Two toothed belts run inside a motor bracket on a robot arm. A fitter reaches them through an opening underneath, and this part closes it against fingers and dust.

Measure along the arm from the elbow, forward positive, and sideways from the centre line. The opening is 54 wide and runs from −66 to −40. Round it lies a milled flat, about 137 wide, from −80 to −40, with M4 threads 7.5 deep at ±34, −59.5. At −40 the next casting begins, and it stands 1.9 mm proud of the flat.

Nothing loads the part except a hand. It comes off whenever belts are tightened, and should not stand out past the neighbouring casting. It shows beside the arm's white paint. 1,000 a year.

A flat plate does the job, so it is laser-cut from 1.5 mm aluminium sheet, tumbled to take off the sharp edges and painted. At 1.5 mm it lies below the neighbouring casting, which stands 1.9 mm proud; only the low screw heads pass it.

It measures 82 × 38 mm. That covers the flat by 14 mm on each side of the opening and 12.5 mm behind it. The front edge stops at −40.5, half a millimetre short of the next casting, so the hatch drops in without catching. Left there, it would leave a slit too narrow for a finger, but open along the whole 54 mm of the opening, which would let dust in to the belts. So the two screw holes are slots, 4.5 mm wide and 5.5 mm long in the direction of the arm. An M4 screw lets the hatch slide up to 0.75 mm forward in them, and the fitter pushes it against the next casting before tightening the screws. That closes the slit and still covers 12 mm of the flat behind the opening.

The slots are 68 mm apart, and across the arm they fit the M4 threads with play for the sheet's tolerance. Corners are rounded to 4 mm because hands handle it often.

CAD program (FreeCAD, mm):

```python
"""Belt hatch."""

import FreeCAD as App
import Part
from FreeCAD import Vector

CLEAR = {3: 3.4, 4: 4.5, 5: 5.5, 6: 6.6, 8: 9, 10: 11, 12: 13.5, 16: 18}
COVER_BACK = -40
HATCH_SIZE = (82, 38, 1.5)
HATCH_LEVEL = COVER_BACK - HATCH_SIZE[1] / 2 - 0.5
HATCH_SCREWS = [(34, HATCH_LEVEL), (-34, HATCH_LEVEL)]
HATCH_TRAVEL = 0.5  # each way, besides the screws' play: the hatch is pushed against the next casting


def slot(x, y):
    r = CLEAR[4] / 2
    low, high = y - HATCH_TRAVEL, y + HATCH_TRAVEL
    wire = Part.Wire([
        Part.LineSegment(Vector(x + r, low, 0), Vector(x + r, high, 0)).toShape(),
        Part.Arc(Vector(x + r, high, 0), Vector(x, high + r, 0), Vector(x - r, high, 0)).toShape(),
        Part.LineSegment(Vector(x - r, high, 0), Vector(x - r, low, 0)).toShape(),
        Part.Arc(Vector(x - r, low, 0), Vector(x, low - r, 0), Vector(x + r, low, 0)).toShape(),
    ])
    return Part.Face(wire).extrude(Vector(0, 0, HATCH_SIZE[2]))


piece = Part.makeBox(*HATCH_SIZE, Vector(-HATCH_SIZE[0] / 2, HATCH_LEVEL - HATCH_SIZE[1] / 2, 0))
corners = [e for e in piece.Edges if abs(e.CenterOfMass.z - HATCH_SIZE[2] / 2) < 1e-6]
piece = piece.makeFillet(4, corners)
for x, y in HATCH_SCREWS:
    piece = piece.cut(slot(x, y))

result = piece
Part.show(result)
```
